Each end of a small robot's rail needs a piece that closes the beam, makes room for a belt pulley with 26 mm flanges and stops the carriage, which can push with 45 N; 4,000 are needed a year, for indoor use. From the pulley's axis (u outward, y across, z up), the beam's end lies at u -23, with M4 threads at y ±12.5, z ±4.5 and its top at z 13.5, and the 15 mm belt runs 10 to 12.3 mm above and below the axis. Plates carrying the pulley's shaft lie against y ±22, on M4 screws at u -14.5, z ±13.5; two 9 mm buffers with 5 mm long M3 studs face the carriage at y ±13, z 18.5; and at one end two M3 jack screws, at y 19, z 7 and y -19, z -7, push a bar outward for 45 N in each belt span.

The block takes 90 N of belt pull and the carriage's push, and it needs threads on several faces, so I mill it from 6061 bar. One design serves both ends, although only one end uses the jack screws.

A pocket of 14 mm radius, open outward, leaves 1 mm round the pulley's flanges and lets pulley and shaft slide in as one. Behind it stands a web at least 9 mm thick. Two 20 x 5 mm windows pass the belt with over 1 mm above and below it. The four beam screws sit in 7.5 mm counterbores, their heads 5 mm from the beam, so they clear the pulley and are reached through the pocket.

The block is 43 mm high. That puts the buffers above the beam and leaves 1.5 mm of metal over their threads. The side threads are 11 mm deep, and the jack screws get 9.5 mm of thread.

The model, in FreeCAD:

```python
"""End block."""

import FreeCAD as App
import Part
from FreeCAD import Vector

M4_FREE = 4.5
M4_BORE = 7.5
PITCH = {2: 0.4, 3: 0.5, 4: 0.7, 5: 0.8}
BEAM_W = 44
BEAM_Y = BEAM_W / 2
PORT_Y = 12.5
PORT_DZ = 4.5
AXLE_U = 23
BLOCK_L, BLOCK_H, BLOCK_R, BLOCK_SEAT = 26, 43, 14, 5
BELT_WINDOW, BELT_WINDOW_Z = (20, 5), 11
BLOCK_TAP = 11
BUFFER_TAP = 7
BUFFER_Y = 13
BUFFER_DZ = 18.5
SIDE_SCREWS = [(-14.5, 13.5), (-14.5, -13.5)]
JACK_SCREWS = [(19, 7), (-19, -7)]
JACK_SEAT = -13.5


def four(x, y):
    return [(i * x, j * y) for i in (-1, 1) for j in (-1, 1)]


PORTS = four(PORT_Y, PORT_DZ)


def bore(d, at, way, depth):
    """The room of a hole from at along way."""
    return Part.makeCylinder(d / 2, depth, Vector(*at), Vector(*way))


def tapped(d, at, way, depth):
    """The room of a blind tapped hole, with the core drilled three pitches deeper."""
    at, way = Vector(*at), Vector(*way)
    r, core, end = d / 2, (d - PITCH[d]) / 2, depth + 3 * PITCH[d]
    thread = Part.makeCylinder(r, depth, at, way)
    drilled = Part.makeCylinder(core, end - depth, at + way * depth, way)
    tip = Part.makeCone(core, 0, 0.6 * core, at + way * end, way)
    return thread.multiFuse([drilled, tip])


def belt_window(z):
    """The room of a belt window, a slot along y at height z."""
    length, width = BELT_WINDOW
    r = width / 2
    y = length / 2 - r
    a, b = Vector(-AXLE_U, -y, z - r), Vector(-AXLE_U, y, z - r)
    c, d = Vector(-AXLE_U, y, z + r), Vector(-AXLE_U, -y, z + r)
    wire = Part.Wire([
        Part.LineSegment(a, b).toShape(),
        Part.Arc(b, Vector(-AXLE_U, y + r, z), c).toShape(),
        Part.LineSegment(c, d).toShape(),
        Part.Arc(d, Vector(-AXLE_U, -y - r, z), a).toShape(),
    ])
    return Part.Face(wire).extrude(Vector(AXLE_U, 0, 0))


front = BLOCK_L - AXLE_U
top = BLOCK_H / 2
sides = Part.makePolygon([
    Vector(x, -BEAM_Y, z)
    for x, z in [
        (0, BLOCK_R), (front, BLOCK_R), (front, top), (-AXLE_U, top),
        (-AXLE_U, -top), (front, -top), (front, -BLOCK_R), (0, -BLOCK_R),
    ]
])
hollow = Part.Arc(
    Vector(0, -BEAM_Y, -BLOCK_R), Vector(-BLOCK_R, -BEAM_Y, 0), Vector(0, -BEAM_Y, BLOCK_R)
).toShape()
block = Part.Face(Part.Wire(sides.Edges + [hollow])).extrude(Vector(0, BEAM_W, 0))

block = block.cut([belt_window(z) for z in (BELT_WINDOW_Z, -BELT_WINDOW_Z)])
block = block.cut([bore(M4_FREE, (-AXLE_U, y, z), (1, 0, 0), AXLE_U) for y, z in PORTS])
block = block.cut([bore(M4_BORE, (BLOCK_SEAT - AXLE_U, y, z), (1, 0, 0), AXLE_U) for y, z in PORTS])
block = block.cut([tapped(3, (-AXLE_U, s * BUFFER_Y, BUFFER_DZ), (1, 0, 0), BUFFER_TAP) for s in (-1, 1)])
block = block.cut([tapped(4, (u, s * BEAM_Y, z), (0, -s, 0), BLOCK_TAP) for u, z in SIDE_SCREWS for s in (-1, 1)])
block = block.cut([bore(d, (JACK_SEAT, y, z), (way, 0, 0), BLOCK_R) for y, z in JACK_SCREWS for d, way in ((4, 1), (3, -1))])

result = block.removeSplitter()
Part.show(result)
```
